Two of these bars face each other in a spectrophotometer cell and form the sides of its liquid channel. Heights are from the cell's underside: the bar stands on a quartz glass block at 3.5 mm and ends at the rim, 45 mm. Quartz windows 10.00 mm apart close its front and back; its outer face is 6.25 mm from the centreline. A 2 mm beam, up to 0.25 mm off centre, passes between the bars as high as 21 mm, and 0.7 mL must cover it. Pipette tips enter from above. A loose lid rests on the rim, its square plug 9.8 mm wide there, 6.3 mm from 2.1 mm down, ending at 2.6 mm. A holder spring pushes on the outside with 10 N. Acetone, bleach and 121 C occur. Yearly need: 10,000, with polishing only on open faces.

The beam needs 2.5 mm between the bars, and a 4 mm gap would let 0.7 mL rise only to 21 mm, level with the beam's top. I set 3 mm, which makes each bar 4.75 mm thick and puts that sample at 26.8 mm.

Quartz glass matches the neighbours, so the bar can be fused to them without glue. It is cut from 5 mm plate. The top 5.5 mm is ground to a slope, 34 degrees from upright, so that two bars make a funnel 10.4 mm wide at the rim. That leaves the lid's plug 0.3 mm a side, measured level, at its root and at its nose.

The slope stops 1.05 mm short of the outer face. This avoids a feather edge and, after a 0.2 mm outer bevel, leaves a 0.85 mm land for the lid. Slope and channel face are lapped, and the lower end is polished for fusing, while the bar is loose. The section is constant across the 10 mm, so the same bar fits either side.

The model, in CadQuery:

```python
"""Side wall. Frosted bar. It lies on its outer face, with its height along y from its lower end, 3.5 above the cell's underside; the slope is half the funnel."""

import cadquery as cq

SIZE = 12.5
HEIGHT = 45
PATH = 10  # light path: the depth of the frame that the side walls and the base are fused into
CHANNEL = 3  # 1 mL fills it to 33 above its floor, below the funnel
BASE_T = 3.5  # a block of its own, under both walls and between the windows
WALL_H = HEIGHT - BASE_T
WALL_T = (SIZE - CHANNEL) / 2
MOUTH = 10.4  # at the rim, across the two bars' slopes
RIM_W = (SIZE - MOUTH) / 2
FUNNEL_H = 5.5
EDGE_BEVEL = 0.2  # on the outer edge at the rim only; the lower end stays sharp for its seam

result = (
    cq.Workplane("YZ")
    .polyline([
        (0, 0),
        (WALL_H - EDGE_BEVEL, 0),
        (WALL_H, EDGE_BEVEL),
        (WALL_H, RIM_W),
        (WALL_H - FUNNEL_H, WALL_T),
        (0, WALL_T),
    ])
    .close()
    .extrude(PATH / 2, both=True)
)
```
